Four uprights on a trolley's base carry the pivots of its lifting cranks. Heights are from the underside of the base: each upright joins the flat side of a cross tube that reaches from 0 to 50 mm, and holds a 20 mm round threaded boss, lying crosswise, at 132 mm. A 12 mm hexagon brake rod turns at 59 mm, parallel to the boss and 16 mm from the cross tube's face. A cover over the base leaves an opening of 36 mm across the trolley by 34 mm along it. The pivot may see 2,100 N along the trolley and 650 N down. Yearly need: 8,000, for indoor use with wet cleaning.

The lengthways force bends the upright just above the cross tube: 2,100 N × 82 mm = 172 N·m. A 30 x 30 x 2 box tube has a section modulus of about 1,815 mm³ with its rounded corners, so it sees 95 MPa, well inside mild steel's 235. It also passes the cover's opening with 2 mm or more to spare on each side.

The post is sawn to 165 mm, cross-drilled in a jig, welded by one flat face and powder coated. A 20 mm hole through both walls at 132 mm takes the boss, so the weld isn't its only hold. The 33 mm above the pivot leaves room for a tube plug.

The brake rod's hole is 16 mm, 1 mm clear of the hexagon's corners. It lies 16 mm from the welded face, so it is 1 mm off the tube's middle and the post fits only one way round.

The model, in OpenSCAD:

```openscad
/*
Post. Its +y face is welded to the cross tube; the brake rod's hole lies 16 mm
from that face. z = 0 is the floor, 265 mm below the underside of the base
*/

$fn = 96;

POST_TUBE = [30, 30, 2];
SOCKET = [32, 2];
CASTOR_Y = 615;
BASE_Z = 265;
CROSS_FACE = CASTOR_Y + SOCKET[0] / 2;
HEX_Z = 324;
HEX_HOLE = 16;
POST_Y = CROSS_FACE - POST_TUBE[0] / 2;
POST_TOP = 430;
PIVOT_Z = 397;

w = POST_TUBE[0];
h = POST_TUBE[1];
wall = POST_TUBE[2];
length = POST_TOP - BASE_Z;
eps = 0.01;

module rounded_rect(size, r) {
    offset(r = r)
        offset(delta = -r)
            square(size, center = true);
}

module bore() {
    translate([0, 0, BASE_Z - eps])
        linear_extrude(height = length + 2 * eps)
            rounded_rect([w - 2 * wall, h - 2 * wall], wall);
}

module cross_hole(y, z, d) {
    translate([0, y, z])
        rotate([0, 90, 0])
            cylinder(h = 2 * w, d = d, center = true);
}

module cross_holes() {
    cross_hole(0, PIVOT_Z, 20);
    cross_hole(CASTOR_Y - POST_Y, HEX_Z, HEX_HOLE);
}

difference() {
    translate([0, 0, BASE_Z])
        linear_extrude(height = length)
            rounded_rect([w, h], 2 * wall);
    bore();
    cross_holes();
}
```
